- The fixed half of a quick connection for filling or draining a coolant loop, at up to 2.2 bar. Treated water, indoors.
- Datum: the front face of a 1.5 mm panel with an 18.4 mm hole; heights run outward.
- A 3 mm collar, bore 18.2 mm, lies on the panel. An M18 x 1 nut, 6 mm thick, pulls from behind.
- A hand nut with an M26 thread, core 24.4 mm, has a 3 mm lip of 21.2 mm bore. It must slide 7 mm forward from the collar, turn freely and never come off.
- The hose seals on a flat ring, 24 mm outside, 13.2 mm inside and 2 mm thick, whose back lies at 16 mm.
- Inside, a sprung poppet with an O-ring (5.5 x 1.5 mm on a 5.5 mm groove) shuts the way and moves back 7 mm. Its shoulder is 11.6 mm in diameter and rests at 6 mm.
- A G1/4 hose barb, 8 mm of thread, enters from behind at -26 mm.
- Quantity: 1,000 a year.

Everything is round, so the body is turned from brass C360, which cuts fast and takes clean threads.

The hand nut and collar go on from the back, over the M18 thread. This allows a solid 24 mm head in front: the nut's lip slides on the 21 mm neck from 3 to 13 mm and stops at the head. The step under the neck clamps the collar to the panel.

A 14 mm nose ahead of the head holds the flat ring, which is stretched over it.

The poppet's O-ring seals in an 8 mm bore, where it is squeezed by 0.25 mm, or 17%. Behind 6 mm the bore opens to 11.8 mm. That step stops the poppet, and once the O-ring has moved back into the wide part liquid can pass. A chamfer from 9 to 8 mm leads the ring in again without cutting it.

A relief of 16.4 mm under the neck lets the M18 thread run out.

The model, in FreeCAD:

```python
"""Coupling body."""

import FreeCAD as App
import Part
from FreeCAD import Vector

COLLAR_T = 3
NOSE_D = 14
NOSE_END = 20
NOSE_BORE = 8
NECK_D = 21
HEAD_D = 24
HEAD_Z = (13, 16)
BULKHEAD_THREAD = 18
COUPLING_BACK = -26
POPPET_SEAT = 6
G_SMALL = 13.16
G_SMALL_CORE = 11.8
G_SMALL_L = 8


def turned(*profile):
    """A solid of revolution about z from (diameter, z) corners."""
    points = [Vector(d / 2, 0, z) for d, z in profile]
    face = Part.Face(Part.makePolygon(points + points[:1]))
    return face.revolve(Vector(0, 0, 0), Vector(0, 0, 1), 360)


back, thread_end, relief = COUPLING_BACK, COUPLING_BACK + G_SMALL_L + 3, BULKHEAD_THREAD - 1.6

result = turned((G_SMALL, back), (relief, back), (BULKHEAD_THREAD, back + 0.8), (BULKHEAD_THREAD, COLLAR_T - 1.5),
              (relief, COLLAR_T - 1.5), (relief, COLLAR_T), (NECK_D, COLLAR_T), (NECK_D, HEAD_Z[0]),
              (HEAD_D, HEAD_Z[0]), (HEAD_D, HEAD_Z[1]), (NOSE_D, HEAD_Z[1]), (NOSE_D, NOSE_END - 0.6),
              (NOSE_D - 1.2, NOSE_END), (NOSE_BORE + 2, NOSE_END), (NOSE_BORE, NOSE_END - 1), (NOSE_BORE, POPPET_SEAT + 1.2),
              (NOSE_BORE + 1, POPPET_SEAT), (G_SMALL_CORE, POPPET_SEAT), (G_SMALL_CORE, thread_end), (G_SMALL, thread_end))
Part.show(result)
```
